Design the upper half of a two-piece air piston for a 20 mm bore. z starts at the joint face and points up.

Above: a 7.96 mm rod whose end sits at z 2.7. An M4 screw from below clamps everything to it. Air must not leak down along the screw; a 7.5 × 1 O-ring is available. At the top of the stroke the piston stops at z 6 against the bore's flat end. That face has an air hole between radii 7.5 and 9.5 mm, which must stay open.

Below: the other half centres itself with a 9.96 mm spigot, whose end bears at z 0.8, and a loose ring magnet lies under the joint face.

Around: a two-way piston seal, 20 × 14 × 2.2. The rod's guide lets the piston tilt by about 0.08 mm at the rim, and metal must not touch the bore.

Pressure is 7 bar on either side. 2,000 a year.

Everything here is round, so the part is turned from 6061-T6 bar. Skirt, socket and both seal grooves come from one chucking, which keeps them in line. Anodising hardens the stop face.

The skirt is 19.7 mm across. Its 0.15 mm of radial room takes the 0.08 mm tilt, so only the seal runs on the bore.

A boss 15 mm across and 0.7 mm high meets the bore's end. It stays inside the air hole's inner edge at 7.5 mm radius, so air reaches the crown at once when the piston reverses.

The rod sits in an 8 mm socket, 3.3 mm deep. The O-ring's groove is 9.5 mm across and squeezes the ring from 1 to 0.77 mm, which shuts the path to the screw. The piston seal's groove is 2.6 mm wide on a 14 mm floor. Between the two groove floors 2.25 mm of metal remains, and 1.9 mm lies under the rod's end for the screw to clamp.

The model, in FreeCAD:

```python
"""Upper piston half."""

import FreeCAD as App
import Part
from FreeCAD import Vector

LEAD_IN = 0.3
BORE_D = 20
GUIDE_D = 8  # the rod's socket
PISTON_D = BORE_D - 0.3  # the skirt stays off the bore when the rod tilts in its guide
BOSS_D = 15  # the stop, on the bore's end
BOSS_H = 0.7  # leaves the air hole uncovered at the stop
PILOT_D = 10
PILOT_L = 0.8
UPPER_H = 6
SEAL_GROOVE_Z = 1.4
SEAL_GROOVE_D = 14
SEAL_GROOVE_W = 2.6
SOCKET_DEPTH = 3.3
GASKET_GROOVE_Z = 0.9  # above the socket's floor
GASKET_GROOVE_D = 9.5
GASKET_GROOVE_W = 1.4
SCREW_HOLE_D = 4.5


def rims(part, d, *heights):
    """The circular edges of diameter d about z at these heights."""
    return [e for e in part.Edges if isinstance(e.Curve, Part.Circle)
            and abs(e.Curve.Radius - d / 2) < 1e-4
            and any(abs(e.Curve.Center.z - z) < 1e-4 for z in heights)]


def ring_groove(inner_d, outer_d, z, width):
    ring = Part.makeCylinder(outer_d / 2, width, Vector(0, 0, z))
    return ring.cut(Part.makeCylinder(inner_d / 2, width, Vector(0, 0, z)))


crown, seat = UPPER_H - BOSS_H, UPPER_H - SOCKET_DEPTH
half = Part.makeCylinder(PISTON_D / 2, crown)
half = half.fuse(Part.makeCylinder(BOSS_D / 2, UPPER_H)).removeSplitter()
half = half.cut(ring_groove(SEAL_GROOVE_D, BORE_D, SEAL_GROOVE_Z, SEAL_GROOVE_W))
half = half.cut(Part.makeCylinder(SCREW_HOLE_D / 2, UPPER_H))
half = half.cut(Part.makeCylinder(GUIDE_D / 2, SOCKET_DEPTH, Vector(0, 0, seat)))
half = half.cut(Part.makeCylinder(GASKET_GROOVE_D / 2, GASKET_GROOVE_W, Vector(0, 0, seat + GASKET_GROOVE_Z)))
half = half.cut(Part.makeCylinder(PILOT_D / 2, PILOT_L)).removeSplitter()
half = half.makeChamfer(LEAD_IN, rims(half, PISTON_D, 0, crown) + rims(half, GUIDE_D, UPPER_H))

result = half
Part.show(result)
```
